This roof of a folding quadcopter is also the upper jaw of its four arm hinges; 100,000 a year. In mm, x across, y aft and z up from the floor, it meets the lower shell at z 32.2, y -93.2 to 60, 63 wide, where 1.4 x 5 screws seated at z 29.5 pass bosses ending at z 30.6, at x/y ±17.4/-86.3, ±27.4/-39.5, ±22.1/4.6 and ±18.2/49.6; at ±51.5/±65 it enters hinge bosses bored 4.6 with floors at z 24.2, takes 2.2 x 6.5 screws seated at z 23, and holds each arm (top z 32, 6 N sprung 45° bump 1.6 wide, radius 9.1) at two angles 124° apart. It closes the camera's 3.15 trunnion seats (y -76.2, z 19, x ±9.4 to 10.6), bears on the 3 x 1 O-rings squeezed into the 0.8 gaps between them and the camera's barrel, and stops the camera's 2.4 pin, at radius 5.5, at 45°; midline wiring reaches z 37, blades pass above z 48, and electronics need air.

Everything this shell meets lies below it, so I hang all its features from the roof and mould it in ABS with a straight pull. The wall is 0.92 mm, down to 0.87 at the crown's sides. Flat facets lean in to a crown at z 47, which clears the wiring and stays under the blades.

Over each hinge the roof drops to a flat tongue at z 36.2. A 4.4 mm post reaches down to the boss's floor, so the screw pulls post against boss and leaves the arm free. The tongue's rim runs on as a track for the arm's bump, with two notches 124° apart. They are 0.55 mm deep with 45° flanks, to match the bump and still let go by hand.

Eight more posts end on the lower bosses at z 30.6. Two fingers, 1.2 mm thick, close the trunnion seats, and their edges stop the pin at 45°. Five slanted louvres on each side let warm air out.

The model, in CadQuery:

```python
"""Upper shell."""

import math
import cadquery as cq

WALL = 0.92  # set off straight down at the crown, which leaves 0.87 square to its sloping sides
DRAFT = 1.5  # walls
RIB_DRAFT = 0.6  # ribs, posts and bores
EDGE_R = 0.9
PILOT_D = 1.1
POST_D = 3.1
SEAT_T = 1.1
PIVOT_X, PIVOT_Y = 51.5, 65
SWEEP = 34  # open arm, from abeam
FOLD = 90 + SWEEP
SHOULDER_Z = 25
TRAY_Z = 27
SEAM_Z = 32.2  # where the shells meet
DECK_Z = SEAM_Z + 4
CEILING_Z = DECK_Z - WALL
HULL_ROWS = [(-87, 11.4, 22.8), (-62, 11.4, 19.6), (28, 11.4, 19.6), (44, 11.9, 17.6), (54, 12.3, 14.3), (62, 12.3, 14.3)]  # y, half belly, half shoulder
TAIL_Y = 60
NOSE_Y = -93.2
TRAY = [(17.8, NOSE_Y), (30.8, -75.6), (31.5, -60), (26.6, -42), (25.6, 36), (10, 48)]
TAIL_HALF = HULL_ROWS[-1][2] + (SEAM_Z - SHOULDER_Z) * math.tan(math.radians(DRAFT))
TONGUE_R, STUB_TAPER, STUB_END_X = 9.6, 3.2, 9
WEB = [(32.2, -32), (12.6, -6.4)]  # gusset behind each front stub
SHELL_SCREWS = [(17.4, -86.3), (27.4, -39.5), (22.1, 4.6), (18.2, 49.6)]
SHELL_SEAT_Z = 29.5
BAY_ROOF_Y = 47
PIVOT_POST_D = 4.4
PIVOT_PILOT_D = 1.7
PIVOT_SEAT_Z = 23
PIVOT_FLOOR_Z = PIVOT_SEAT_Z + 1.2
HUB_D = 9.2
FINGER_U = (8.2, 21)
BUMP_W = 1.6
BUMP_FLANK = 45
NOTCH_H = 0.55
CAM_SPAN = (80, FOLD + 16)  # the tongue's rim runs on as the detent's track
CANOPY = [(16.8, -91.6), (29, -75), (29.6, -37), (24.4, -24), (23.6, 31), (10.6, 58.4)]
CANOPY_LEAN = [20, 14, 10, 10, 9, 9, 14]  # how far each facet leans in over CANOPY_RISE, nose to tail
CANOPY_RISE, CANOPY_R = 13, 3
CROWN_Y, CROWN_Z, CROWN_LONG_R, CROWN_CROSS_R = -25, 47, 600, 70
LOUVRE, LOUVRE_PITCH, LOUVRES = ((3, 14), (10, 20)), 4.5, 5
TABS = [(25, -14), (24.6, 21)]  # locating tabs
GUSSETS = [((30.8, -63.2), (23, -58.3)), ((25.4, 34.9), (19.5, 30.5)), ((14.6, 53.2), (9.5, 50))]  # carry the stubs' walls into the canopy
CHEVRON_W = 1.7
CAMERA_Y = -76.2
CAMERA_Z = 19
TILT = 45
NOTCH_HALF = 9.4
TRUNNION_D, CHEEK_T, STOP_PIN_R, STOP_PIN_D, ORING = 3.15, 1.2, 5.5, 2.4, (3, 1)  # the O-rings are stretched by 5%
CHEEK_LEAD = (0.4, 1)


def tan(angle):
    return math.tan(math.radians(angle))


def polar(r, angle):
    return r * math.cos(math.radians(angle)), r * math.sin(math.radians(angle))


def both_sides(half):
    """A counter-clockwise outline from its +x half, which runs toward +y."""
    return [*half, *[(-x, y) for x, y in reversed(half)]]


def mirrored(points):
    return [(side * x, y) for x, y in points for side in (1, -1)]


def inset(points, by):
    """Moves the edges of a counter-clockwise outline inward; by[k] is for the edge that ends at point k."""
    by = by if isinstance(by, list) else [by] * len(points)
    ways = [(cq.Vector(b) - cq.Vector(a)).normalized() for a, b in zip([points[-1], *points], points)]
    moved = []
    for k, (x, y) in enumerate(points):
        n = (k + 1) % len(points)
        a, b = ways[k], ways[n]
        cross = a.x * b.y - a.y * b.x
        moved.append((x + (by[k] * b.x - by[n] * a.x) / cross, y + (by[k] * b.y - by[n] * a.y) / cross))
    return moved


def group(shapes):
    return cq.Workplane().newObject(shapes)


def block(x0, x1, y0, y1, z0, z1):
    return cq.Solid.makeBox(x1 - x0, y1 - y0, z1 - z0, cq.Vector(x0, y0, z0))


def flat_sided(near, z0, far, z1):
    """A solid with flat sides between two outlines whose points correspond."""
    a, b = [(x, y, z0) for x, y in near], [(x, y, z1) for x, y in far]
    sides = [[a[k - 1], a[k], b[k], b[k - 1]] for k in range(len(a))]
    faces = [cq.Face.makeFromWires(cq.Wire.makePolygon(ring, close=True)) for ring in [a, b, *sides]]
    return cq.Solid.makeSolid(cq.Shell.makeShell(faces))


def drafted(points, z0, z1, angle=DRAFT):
    """The outline, set at z0 and drawn out to z1, narrowing by the draft angle."""
    return flat_sided(points, z0, inset(points, abs(z1 - z0) * tan(angle)), z1)


def post(at, d, free_z, root_z, angle=RIB_DRAFT):
    """A round post or core pin, d across at its free end."""
    high = abs(root_z - free_z)
    return cq.Solid.makeCone(d / 2, d / 2 + high * tan(angle), high, cq.Vector(*at, free_z), cq.Vector(0, 0, root_z - free_z))


def rib(a, b, free_z, root_z, t=WALL):
    """A straight rib from a to b, t thick at its free edge."""
    grow = abs(root_z - free_z) * tan(RIB_DRAFT)
    way = (cq.Vector(b) - cq.Vector(a)).normalized()
    along, across = way * grow, cq.Vector(-way.y, way.x) * (t / 2 + grow)
    a, b = cq.Vector(a) - along, cq.Vector(b) + along
    return drafted([(p.x, p.y) for p in (a - across, b - across, b + across, a + across)], root_z, free_z, RIB_DRAFT)


def pin(at, d, z0, z1):
    return cq.Solid.makeCylinder(d / 2, z1 - z0, cq.Vector(*at, z0))


def left_and_right(shapes):
    return [s for shape in shapes for s in (shape, shape.mirror("YZ"))]


def at_pivots(shapes):
    """Features drawn in the frame of the front arm at +x (origin at its pivot, u along the open arm), repeated at the four pivots."""
    front = [shape.moved(cq.Location((PIVOT_X, -PIVOT_Y, 0), (0, 0, 1), -SWEEP)) for shape in shapes]
    return left_and_right([*front, *[shape.mirror("XZ") for shape in front]])


def arm_point(corner, u, v):
    sx, sy = corner
    (c, s) = polar(1, SWEEP)
    return sx * (PIVOT_X + u * c + v * s), sy * (PIVOT_Y + u * s - v * c)


def stub_plan(front, wall):
    """A stub up to its round tongue: two tapering edges, closed at the pivot; the front one has its gusset."""
    corner, r = (1, -1 if front else 1), TONGUE_R - wall

    def edge(side, x=None):
        u, v = polar(r, side * (90 - STUB_TAPER))
        (ax, ay), (bx, by) = arm_point(corner, u, v), arm_point(corner, u - 1, v + side * tan(STUB_TAPER))
        return (ax, ay) if x is None else (x, ay + (by - ay) * (x - ax) / (bx - ax))

    root = [edge(1, STUB_END_X + wall)]
    if front:
        (x0, y0), (x1, y1) = WEB
        slope, x = (y1 - y0) / (x1 - x0), x0 - wall
        y = y0 - wall * math.hypot(1, slope) - slope * wall
        root = [edge(1, x), (x, y), (STUB_END_X + wall, y + slope * (STUB_END_X + wall - x))]
    return [edge(1), *root, edge(-1, STUB_END_X + wall), edge(-1), arm_point(corner, 0, 0)]


def dished(body, r):
    """Rounds the edges of a drafted prism's top."""
    return body.faces(">Z").edges().fillet(r) if r > 0 else body


def stub(front, wall):
    """A drafted stub with its round tongue."""
    side, r, high = -1 if front else 1, TONGUE_R - wall, DECK_Z - wall - SEAM_Z
    grow = high * tan(DRAFT)
    straight = flat_sided(stub_plan(front, wall), SEAM_Z, stub_plan(front, wall + grow), DECK_Z - wall)
    tongue = cq.Solid.makeCone(r, r - grow, high, angleDegrees=180 - 2 * STUB_TAPER)
    tongue = tongue.moved(cq.Location((PIVOT_X, side * PIVOT_Y, SEAM_Z), (0, 0, 1), side * SWEEP - 90 + STUB_TAPER))
    return dished(cq.Workplane(obj=straight).union(tongue), EDGE_R - wall)


def cheek_lead_in():
    """Chamfers that lead the camera's O-rings in."""
    (wide, high), reach = CHEEK_LEAD, ORING[0] / 2 + ORING[1] + 0.6
    wedge = (
        cq.Workplane("XZ", origin=(0, CAMERA_Y, 0))
        .polyline([(NOTCH_HALF - wide, CAMERA_Z), (NOTCH_HALF + wide, CAMERA_Z), (NOTCH_HALF - wide, CAMERA_Z + 2 * high)])
        .close()
        .extrude(reach, both=True)
    )
    return left_and_right([wedge.val()])


def canopy(wall):
    """Flat facets under a crown that is curved both ways."""
    leans = [*CANOPY_LEAN, *CANOPY_LEAN[-2:0:-1]]

    def level(z):
        by = [lean * (z - DECK_Z) / CANOPY_RISE + wall * math.hypot(1, lean / CANOPY_RISE) for lean in leans]
        return cq.Wire.makePolygon([(x, y, z) for x, y in inset(both_sides(CANOPY), by)], close=True)

    top, drop = CROWN_Z - wall, 50 ** 2 / (2 * CROWN_CROSS_R)
    axis_z = CROWN_Z - CROWN_LONG_R
    crown = (
        cq.Workplane("XZ", origin=(0, CROWN_Y, 0))
        .moveTo(-50, top - drop)
        .bezier([(0, top + drop), (50, top - drop)], includeCurrent=True)
        .close()
        .revolve(24, (0, axis_z, 0), (1, axis_z, 0))
        .rotate((0, CROWN_Y, axis_z), (1, CROWN_Y, axis_z), -12)
    )
    return (
        cq.Workplane(obj=cq.Solid.makeLoft([level(DECK_Z - wall), level(DECK_Z + CANOPY_RISE)], True))
        .intersect(crown)
        .edges()
        .filter(lambda e: e.Center().z > DECK_Z + 1)
        .fillet(CANOPY_R - wall)
    )


def upper_body(wall):
    tail = [(TAIL_HALF, BAY_ROOF_Y - 4), (TAIL_HALF, TAIL_Y)]
    tray, tail = [
        dished(cq.Workplane(obj=drafted(inset(both_sides(half), wall), SEAM_Z, DECK_Z - wall)), EDGE_R - wall)
        for half in (TRAY, tail)
    ]
    x, y = WEB[0][0] - 1.1 - wall, WEB[0][1] - 4
    return (
        tray.union(tail)
        .union(group(left_and_right([stub(front, wall).val() for front in (True, False)])))
        .union(block(-x, x, TRAY[2][1], y, SEAM_Z, DECK_Z - wall))
        .union(canopy(wall))
    )


def tongue_fittings():
    """Under a stub's top: pivot post, thrust collar and the detent's track."""
    root = DECK_Z - WALL / 2
    seam = cq.Workplane(origin=(0, 0, SEAM_Z))
    collar = seam.circle((HUB_D - 0.2) / 2).circle((HUB_D - 2) / 2).extrude(root - SEAM_Z)
    r0, r1 = TONGUE_R - WALL - 0.1, TONGUE_R - 0.2
    start, end = CAM_SPAN
    middle = (start + end) / 2
    track = (
        cq.Workplane(origin=(0, 0, SEAM_Z))
        .moveTo(*polar(r0, start))
        .lineTo(*polar(r1, start))
        .threePointArc(polar(r1, middle), polar(r1, end))
        .lineTo(*polar(r0, end))
        .threePointArc(polar(r0, middle), polar(r0, start))
        .close()
        .extrude(root - 0.2 - SEAM_Z)
    )
    return [post((0, 0), PIVOT_POST_D, PIVOT_FLOOR_Z, root), collar.val(), track.val()]


def ridge(u0, u1, z, high):
    """A ridge along u with sloping flanks and a blunt top."""
    foot = BUMP_W / 2 + (high + 0.2) / tan(BUMP_FLANK)
    return (
        cq.Workplane("YZ", origin=(u0, 0, 0))
        .polyline([(-foot, z - 0.2), (foot, z - 0.2), (BUMP_W / 2, z + high), (-BUMP_W / 2, z + high)])
        .close()
        .extrude(u1 - u0)
        .val()
    )


seat, finger_x = SHELL_SEAT_Z + SEAT_T, NOTCH_HALF + CHEEK_T / 2
reach = polar(STOP_PIN_R, TILT)[0] - STOP_PIN_D / 2 - 0.05
fittings = [*[post(at, POST_D, seat, CROWN_Z) for at in mirrored(SHELL_SCREWS)],
            *left_and_right([rib((finger_x, CAMERA_Y - reach), (finger_x, CAMERA_Y + reach), CAMERA_Z, CROWN_Z, CHEEK_T),
                             rib((finger_x, CAMERA_Y), (finger_x + 3, CAMERA_Y), CAMERA_Z + 4, CROWN_Z)])]
tabs = left_and_right([rib((x - 3, y), (x + 3, y), SEAM_Z - 1.8, CROWN_Z) for x, y in TABS])
room = (
    upper_body(WALL)
    .cut(group(fittings + tabs))
    .cut(group(left_and_right([rib(a, b, SEAM_Z - 0.5, CROWN_Z, 1.2) for a, b in GUSSETS])))
)

below_seam = block(-50, 50, -100, 100, 0, SEAM_Z)
inside_rim = drafted(inset(both_sides(TRAY), WALL + 0.1), SEAM_Z, TRAY_Z, 2 * DRAFT)
shell = (
    upper_body(0)
    .cut(room)
    .union(group([f.intersect(below_seam) for f in fittings]))
    .union(group([tab.intersect(inside_rim) for tab in tabs]))
    .union(group(at_pivots(tongue_fittings())))
)

notch = ridge(FINGER_U[0], TONGUE_R + 0.2, SEAM_Z, NOTCH_H)
pivot_cuts = [notch, notch.rotate(cq.Vector(0, 0, 0), cq.Vector(0, 0, 1), FOLD), post((0, 0), PIVOT_PILOT_D - 0.2, CEILING_Z, PIVOT_FLOOR_Z)]
trunnion_x = NOTCH_HALF + CHEEK_T + 1
trunnion = cq.Solid.makeCylinder(TRUNNION_D / 2 + 0.08, 2 * trunnion_x, cq.Vector(-trunnion_x, CAMERA_Y, CAMERA_Z), cq.Vector(1, 0, 0))

(x0, y0), (x1, y1) = LOUVRE
louvres = (
    cq.Workplane(origin=(0, 0, DECK_Z))
    .pushPoints([((x0 + x1) / 2, (y0 + y1) / 2 + k * LOUVRE_PITCH) for k in range(LOUVRES)])
    .slot2D(math.hypot(x1 - x0, y1 - y0) + CHEVRON_W, CHEVRON_W, math.degrees(math.atan2(y1 - y0, x1 - x0)))
    .extrude(CANOPY_RISE)
)

result = (
    shell.cut(group(at_pivots(pivot_cuts)))
    .cut(group([pin(at, PILOT_D, seat, CEILING_Z) for at in mirrored(SHELL_SCREWS)]))
    .cut(trunnion)
    .cut(group(cheek_lead_in()))
    .cut(louvres)
    .cut(louvres.mirror("YZ"))
)
```
